- Main arm of a bogie that joins a robot's drive wheel to a rear castor.
- Datum: the wheel's axle, 100 mm above the floor.
- Wheel reducer: 100 mm nose through the arm, eight M6 screws on a 116 mm circle.
- Pivot: 240 behind and 4 below the axle, with a sleeve that has a 34 mm spigot.
- Castor shelf: 15 mm steel plate on the inboard side, top face 20 above the axle, joined from 284 to 379 behind it. The castor swivels 93 inboard of the arm's middle, with a trail of 30: its wheel stands up to 385 behind or, swung sideways, up to 123 inboard.
- Spring: 120 ahead, seated 15 below the axle, round a vertical 10 mm screw. A stop pad lies 47 below the axle and must leave 7 mm of fall.
- A fixed beam lies 35 below the axle, from 226 to 271 behind.
- Load, tipping back: 8.1 kN at the pivot, 2.3 kN at the stop.
- Swing: 1.5 degrees up, 1.1 down. 3,000 a year.

All the interfaces lie in one upright plane, so the arm is a single profile laser-cut from 20 mm S355, which welds well to sleeve and shelf. The reducer's seat is bored afterwards, because a cut edge is not true enough for it. Its eight 6.6 mm screw holes, too narrow to laser-cut through 20 mm, and the nose's upright hole are drilled.

Bending peaks at the pivot: 2.3 kN at the stop, 360 mm away, makes 830 N m. The plate is 54 high there, less the 34 mm bore, which leaves 7,290 mm³ and 114 MPa in bending. Twist is worse: the castor carries 8.1 - 2.3 = 5.8 kN, up to 123 mm inboard when its wheel has swung sideways, which puts 710 N m into the 48 x 20 mm section between shelf and sleeve. That makes 145 MPa of shear, 154 with the load's own, or 267 MPa equivalent; S355 of this thickness yields at 345. The edge round the pivot still clears the beam by nearly 4 mm.

Round the reducer the outline has a radius of 70, which leaves 12 mm outside the screws' centres. The nose is 25 high, so its underside stops 7 mm above the pad. Its 14 mm hole leaves the 10 mm screw room while the arm tilts. The welded arm is zinc-plated.

The part in FreeCAD (millimetres):

```python
"""Rocker plate. x points ahead and y up; the origin lies on the floor under the wheel's axle, which is at y = 100."""

import math
import FreeCAD as App
import Part
from FreeCAD import Vector

CASTER_H = 105
WHEEL_R = 100
ROCKER_T = 20
NOSE_D = 100
NOSE_BOLT_R = 58
PIVOT_X, PIVOT_Z, ROCKER_TAIL, ROCKER_BELLY = -240, 96, -379, 72
SHELF_T = 15
SHELF_SEAM = 95
SLEEVE_D = 40
SLEEVE_SPIGOT = 34
SPRING_X, SPRING_NOSE, SPRING_HOLE = 120, (60, 85), 14  # underside and top of the rocker's nose, and its hole for the spring's bolt
CLEAR = {3: 3.4, 4: 4.5, 5: 5.5, 6: 6.6, 8: 9, 10: 11, 12: 12.5, 16: 16.5}  # clearance holes by thread, ISO 273 up to M10; only M6 is used here


def polar(r, angle, centre=(0, 0)):
    return (centre[0] + r * math.cos(math.radians(angle)), centre[1] + r * math.sin(math.radians(angle)))


def circle_of(r, count, start=0, centre=(0, 0)):
    return [polar(r, start + 360 * k / count, centre) for k in range(count)]


def holes(points, d, z0, z1):
    return [Part.makeCylinder(d / 2, z1 - z0, Vector(x, y, z0)) for x, y in points]


axle, pivot = (0, WHEEL_R), (PIVOT_X, PIVOT_Z)
(low, high), nose, top = SPRING_NOSE, SPRING_X + 22, CASTER_H + SHELF_T

outline = [(nose, low), (nose, high), (0, high), (0, top), (ROCKER_TAIL, top), (ROCKER_TAIL, CASTER_H - 10), (ROCKER_TAIL + SHELF_SEAM, ROCKER_BELLY), (0, ROCKER_BELLY), (0, low)]
wire = Part.makePolygon([Vector(x, y, 0) for x, y in outline + outline[:1]])
plate = Part.Face(wire).extrude(Vector(0, 0, ROCKER_T))
for centre, r in ((axle, NOSE_BOLT_R + 12), (pivot, SLEEVE_D / 2 + 7)):
    disc = Part.makeCylinder(r, ROCKER_T, Vector(*centre, 0))
    disc.rotate(Vector(*centre, 0), Vector(0, 0, 1), 180)  # keeps the cylinder's seam inside the plate
    plate = plate.fuse(disc)
plate = plate.removeSplitter()

# all upright edges are corners of the outline
corners = [e for e in plate.Edges if e.BoundBox.ZLength > ROCKER_T / 2]
plate = plate.makeFillet(6, corners)

cutters = holes([axle], NOSE_D, 0, ROCKER_T)
cutters += holes(circle_of(NOSE_BOLT_R, 8, 22.5, axle), CLEAR[6], 0, ROCKER_T)
cutters += holes([pivot], SLEEVE_SPIGOT, 0, ROCKER_T)
cutters.append(Part.makeCylinder(SPRING_HOLE / 2, high - low, Vector(SPRING_X, low, ROCKER_T / 2), Vector(0, 1, 0)))

result = plate.cut(cutters)
Part.show(result)
```
